Holds the two spindle bearings of a screwdriver module and centres the module in its machine. Distances run forward from its rear end.

- Mounting block: a 32 H7 recess 12.7 mm deep. Its floor meets the rear end; four M2.5 screws come through on a 27 mm circle at 45° and reach 5.5 mm in.
- Machine plate: a 32 mm bore, engaged from 12.7 to 17.7 mm.
- Rear bearing 8 × 22 × 7 at 0 to 7 mm. Its outer ring's face starts at 17.5 mm diameter. Rearward thrust of up to 170 N, preload included, goes from it straight into the block.
- Front bearing 8 × 16 × 5 at 15 to 20 mm, free to slide.
- Wave washer, 12.5 × 15.8 mm, at 20 to 21 mm, pressing rearward with 20 N.
- Guard cone: M20 × 0.75 inside thread, seated at 17.7 mm; its floor is at 22.5 mm.
- A 12 mm sleeve passes through on the axis.
- 3,000 rpm; 1,500 a year.

Two bearings and a pilot on one axis call for turning. Both bearing seats and the 31.97 mm pilot are cut in one chucking from 6061-T6 bar; the threaded nose follows in a second, and the four screw holes are tapped on a mill. It is left bare.

The rear seat is 7.1 mm deep for a 7 mm bearing. The flange therefore closes on the block's floor, and the bearing keeps 0.1 mm instead of being squeezed. The shoulder above it is chamfered out to 19 mm diameter, so it can touch only the outer ring.

At the front a 1.2 mm lip with a 12.5 mm bore carries the wave washer and lets the 12 mm sleeve through.

The M2.5 threads just fit on their circle, with about 1.2 mm of metal to the bearing seat and as much to the outside. A relief behind the M20 thread lets the cone seat squarely; 1.45 mm of wall is left there over the 16 mm seat.

The part in FreeCAD (millimetres):

```python
"""Round flange. z = 0 is the front end of its nose, and z rises to the rear end at 22.2, from which the brief measures forward."""

import math
import FreeCAD as App
import Part
from FreeCAD import Vector

EDGE, LEAD_IN = 0.3, 0.5
PILOT_PLAY = 0.03
DRILL_POINT = 140
THREADS = {2.5: (0.45, 2.05, 2.9), 3: (0.5, 2.5, 3.4), 4: (0.7, 3.3, 4.5)}
PAST_THREAD = 3  # pitches of drilled hole under a blind thread
FLANGE_D, FLANGE_OUT = 32, 5  # the machine mount's pilot
NOSE_THREAD = 20
NOSE_L = 4.5
RELIEF_W = 1.2
NOSE_RELIEF_D = 18.9
FLANGE_BOLT_CIRCLE, FLANGE_THREAD = 27, 6.3  # four M2.5 from behind
CONE_BORE = 12.5
BEARING = (8, 16, 5, 10.6)  # 688ZZ
THRUST_BEARING = (8, 22, 7, 12.5)  # 608ZZ takes all the thrust: C0 1,370 N, so 340 N for good and over 1,000 N in a knock
_, SEAT_D, BEARING_W, _ = BEARING
_, THRUST_SEAT_D, THRUST_BEARING_W, _ = THRUST_BEARING
THRUST_SEAT_PLAY, THRUST_SHOULDER_D = 0.1, 19  # the flange seats on the floor of the block's recess, and its shoulder meets the outer ring only
SPACER_L = 8
PRELOAD_FITTED = 1
NOSE_OUT = 25
CHUCK_L = 16.2
COLLAR_T = 1
STEP_T = 0.5


def point_length(d, angle=DRILL_POINT):
    return d / 2 / math.tan(math.radians(angle / 2))


Z_FLANGE = -FLANGE_OUT - NOSE_L
Z_SPINDLE = -NOSE_OUT
Z_BEARING = Z_SPINDLE + CHUCK_L + COLLAR_T + STEP_T
Z_SPACER = Z_BEARING + BEARING_W
Z_THRUST_BEARING = Z_SPACER + SPACER_L
Z_SHIM = Z_THRUST_BEARING + THRUST_BEARING_W
RECESS_DEPTH = Z_SHIM
FLANGE_L = RECESS_DEPTH - Z_FLANGE
SEAT_DEPTH = RECESS_DEPTH - Z_BEARING + PRELOAD_FITTED
THRUST_SEAT_DEPTH = THRUST_BEARING_W + THRUST_SEAT_PLAY


def on_circle(d, *angles):
    return [(d / 2 * math.cos(math.radians(a)), d / 2 * math.sin(math.radians(a))) for a in angles]


FLANGE_SCREWS = on_circle(FLANGE_BOLT_CIRCLE, 45, 135, 225, 315)


def turned(points):
    """A turned shape, from its (radius, z) corners."""
    corners = [Vector(r, 0, z) for r, z in points]
    face = Part.Face(Part.makePolygon(corners + corners[:1]))
    return face.revolve(Vector(0, 0, 0), Vector(0, 0, 1), 360)


def stepped(d, depth, pilot_d, pilot_depth):
    """A tapped or reamed blind hole, with its lead-in and the drilled hole that goes on under it."""
    return turned([(0, 0), (d / 2 + EDGE, 0), (d / 2, -EDGE), (d / 2, -depth), (pilot_d / 2, -depth), (pilot_d / 2, -pilot_depth),
                   (0, -pilot_depth - point_length(pilot_d))])


def tap_drill_depth(d, depth, past=PAST_THREAD):
    return depth + past * THREADS[d][0]


def tapped(d, depth, past=PAST_THREAD):
    return stepped(d, depth, THREADS[d][1], tap_drill_depth(d, depth, past))


pilot, shoulder = FLANGE_D - PILOT_PLAY, FLANGE_L - THRUST_SEAT_DEPTH
screw_thread = tapped(2.5, FLANGE_THREAD)
flange = turned([
    # the lip that carries the wave washer
    (CONE_BORE / 2, 0),
    (CONE_BORE / 2, FLANGE_L - SEAT_DEPTH),
    # H7 for a 688 bearing
    (SEAT_D / 2, FLANGE_L - SEAT_DEPTH),
    (SEAT_D / 2, shoulder - (THRUST_SHOULDER_D - SEAT_D) / 2),
    (THRUST_SHOULDER_D / 2, shoulder),
    # H7 for a 608 bearing
    (THRUST_SEAT_D / 2, shoulder),
    (THRUST_SEAT_D / 2, FLANGE_L - EDGE),
    (THRUST_SEAT_D / 2 + EDGE, FLANGE_L),
    # pilot
    (pilot / 2 - LEAD_IN, FLANGE_L),
    (pilot / 2, FLANGE_L - LEAD_IN),
    (pilot / 2, NOSE_L + EDGE),
    (pilot / 2 - EDGE, NOSE_L),
    # thread relief and nose
    (NOSE_RELIEF_D / 2, NOSE_L),
    (NOSE_RELIEF_D / 2, NOSE_L - RELIEF_W),
    (NOSE_THREAD / 2, NOSE_L - RELIEF_W),
    (NOSE_THREAD / 2, LEAD_IN),
    (NOSE_THREAD / 2 - LEAD_IN, 0),
])
for x, y in FLANGE_SCREWS:
    flange = flange.cut(screw_thread.translated(Vector(x, y, FLANGE_L)))

result = flange
Part.show(result)
```
